This bracket holds the rear of an upper-arm cradle on the flat steel cover of an elbow trainer, and lets the cradle be lifted off from above. In the cover are two M4 threads, 20 mm apart along the centre line. The cradle brings down two upright steel legs, 42 mm over their outsides, whose edges end 4 mm above the cover; each has two M5 threads, 16 mm apart, centred over the cover's pair and 9 mm above the cover, open to the outside. The cradle's underside is 19 mm above the cover. The upper arm rests with up to 100 N. In a spasm, with no support from the patient's shoulder, the bracket could see about 670 N up or down. Volume is 1,200 a year, indoors.

Two legs with outward-facing threads call for a U that stands on its web and embraces them. I fold it from 2 mm S355MC steel, 34 mm long and 46.7 mm wide outside. That leaves 0.35 mm a side for the cradle to drop in, and the screws draw the legs together.

The legs are 16 mm high, which keeps 3 mm under the cradle, with R7 top corners. Two 5.5 mm holes in each stop the cradle from pitching about a single screw. They are drilled after folding, so the bend's tolerance doesn't shift them. The web's two 4.5 mm holes lie on the centre line.

The 670 N pull settles the steel. With 335 N a side, 18.5 mm from the screw heads, the 34 x 2 mm web sees 270 MPa if the legs can turn freely, and about half that if the screwed joint holds them upright. DC01 can be counted on for only 140 MPa before it yields, so a web of it would be stressed to nearly twice that in the first case and have no margin in the second. S355MC yields at 355 MPa or more, 1.3 times the stress with free legs, and takes the same fold at the same thickness. A proof load still has to confirm the joint.

CAD program (OpenSCAD, mm):

```openscad
// Rear lug, of S355MC: a web of DC01 could yield in a spasm.

$fn = 96;
eps = 0.01;

M4_CLEAR = 4.5;
M5_CLEAR = 5.5;
REAR_TOP = 107;
CRADLE_L = 162;
CRADLE_Z = 126;
MOUNT_T = 2;
MOUNT_R = 2;
MOUNT_BOLT_Z = 116;
REAR_Y = 21;
REAR_LUG_W = 34;
REAR_BOLT_PITCH = 16;
REAR_SCREW_PITCH = 20;
REAR_LUG_TOP = 123;
MOUNT_PLAY = 0.35;
SIDES = [-1, 1];

// A rectangle standing on y = 0, with its two lower corners rounded.
module trough(half_width, height, radius) {
    hull() {
        for (s = SIDES)
            translate([s * (half_width - radius), radius])
                circle(radius);
        translate([-half_width, radius])
            square([2 * half_width, height - radius]);
    }
}

// A U section by its outside sizes, standing on its web.
module channel(half_width, height, thickness, radius) {
    difference() {
        trough(half_width, height, radius + thickness);
        translate([0, thickness])
            trough(half_width - thickness, height - thickness + eps, radius);
    }
}

// A leg's profile, with its two upper corners rounded.
module outline(half, top, radius) {
    hull() {
        translate([-half, -eps])
            square([2 * half, top - radius + eps]);
        for (s = SIDES)
            translate([s * (half - radius), top - radius])
                circle(radius);
    }
}

// A folded U, standing on its web: both legs have the profile (x, z) and the holes.
module mount(half_width, holes, web_holes = []) {
    difference() {
        intersection() {
            rotate([90, 0, 90])
                linear_extrude(2 * CRADLE_L, center = true)
                    channel(half_width, CRADLE_Z - REAR_TOP, MOUNT_T, MOUNT_R);
            rotate([90, 0, 0])
                linear_extrude(2 * (half_width + 1), center = true)
                    difference() {
                        children();
                        for (hole = holes)
                            translate(hole)
                                circle(d = M5_CLEAR);
                    }
        }
        for (hole = web_holes)
            translate([hole[0], hole[1], -eps])
                cylinder(d = M4_CLEAR, h = MOUNT_T + 2 * eps);
    }
}

LUG_SCREWS = [for (s = SIDES) [s * REAR_SCREW_PITCH / 2, 0]];
LUG_RISE = MOUNT_BOLT_Z - REAR_TOP;
REAR_LUG_Y = REAR_Y + MOUNT_PLAY + MOUNT_T;
REAR_BOLTS_X = [for (s = SIDES) s * REAR_BOLT_PITCH / 2];
drilled = true;

half = REAR_LUG_W / 2;
top = REAR_LUG_TOP - REAR_TOP;

mount(REAR_LUG_Y, drilled ? [for (x = REAR_BOLTS_X) [x, LUG_RISE]] : [], LUG_SCREWS)
    outline(half, top, 7);
```
